Four marker lamps on a tow vehicle each need a window that spreads the light of a few LEDs into an even bar. Take the centre of the lamp as datum.

The lens lies flat behind a painted 1.5 mm steel sheet with an opening 124 wide and 26 high. Behind it comes a spacer frame 6 thick, open over 126 x 34, with the LEDs at its back. Four M4 screws at ±37 across and ±25 up clamp the whole stack, and the lens may take up to 4 mm of it. There is room for 150 x 75 behind the sheet.

It is used indoors, with the odd knock from a hand or a carton. We need 120 a year.

A clear window would show the LEDs as dots. Opal acrylic spreads the light through its own thickness and needs no moulded pattern. But it cannot make an even bar of a few LEDs that sit only 6 behind it: six along the 124 opening stand some 20 apart, and midway between two the lens gets about 2 x (36/136)² = 0.14 of the light that falls right over one, so they show as soft spots. The spacer frame's designer is therefore asked for a frame 20 thick instead of 6, with screws 15 longer, and the LED board's designer for twelve LEDs in two rows of six, 24 apart both across and up. The bar is even only with both, and the lamp gets 14 deeper. Midway between four of them the lens then gets 4 x (400/688)² = 1.35, against 1 + 3 x (400/976)² = 1.50 right over one, which is 0.9 of it. The lens itself fits the thicker frame with the same outline and holes. As a flat plate it is laser cut from sheet, with no tool to pay for.

It is 140 x 66 and 3 thick, within the 4 allowed. The plate overlaps the opening by 8 at each end and 20 above and below. That height is needed to reach the screws, which lie outside the lit area, and it leaves nearly 6 mm of acrylic beyond each hole.

The holes are 4.5, so the screws clamp the lens without pressing on their rims. The corners have a 6 mm radius, because sharp ones chip.

The part in FreeCAD (millimetres):

```python
"""Lamp lens."""

import FreeCAD as App
import Part
from FreeCAD import Vector

CLEAR = {3: 3.4, 4: 4.5, 5: 5.5, 6: 6.6, 8: 9, 10: 11, 12: 13.5}  # ISO 273 medium


def grid(xs, ys):
    return [Vector(x, y, 0) for x in xs for y in ys]


def pm(size):
    return (size, -size)


LAMP_PLATE = (140, 66)
LAMP_HOLES = grid(pm(37), pm(25))
LENS_T = 3


def pierce(shape, seats, d, reach=10):
    """Through the sheet that lies within reach of the seat, on either side."""
    drills = [Part.makeCylinder(d / 2, 2 * reach, seat - Vector(0, 0, reach)) for seat in seats]
    return shape.cut(drills)


def slab(size, radius):
    length, width, height = size
    box = Part.makeBox(length, width, height, Vector(-length / 2, -width / 2, 0))
    corners = [
        e for e in box.Edges
        if e.BoundBox.ZLength > height / 2
    ]
    return box.makeFillet(radius, corners)


lens = slab((*LAMP_PLATE, LENS_T), 6)
lens = pierce(lens, LAMP_HOLES, CLEAR[4])

result = lens
Part.show(result)
```
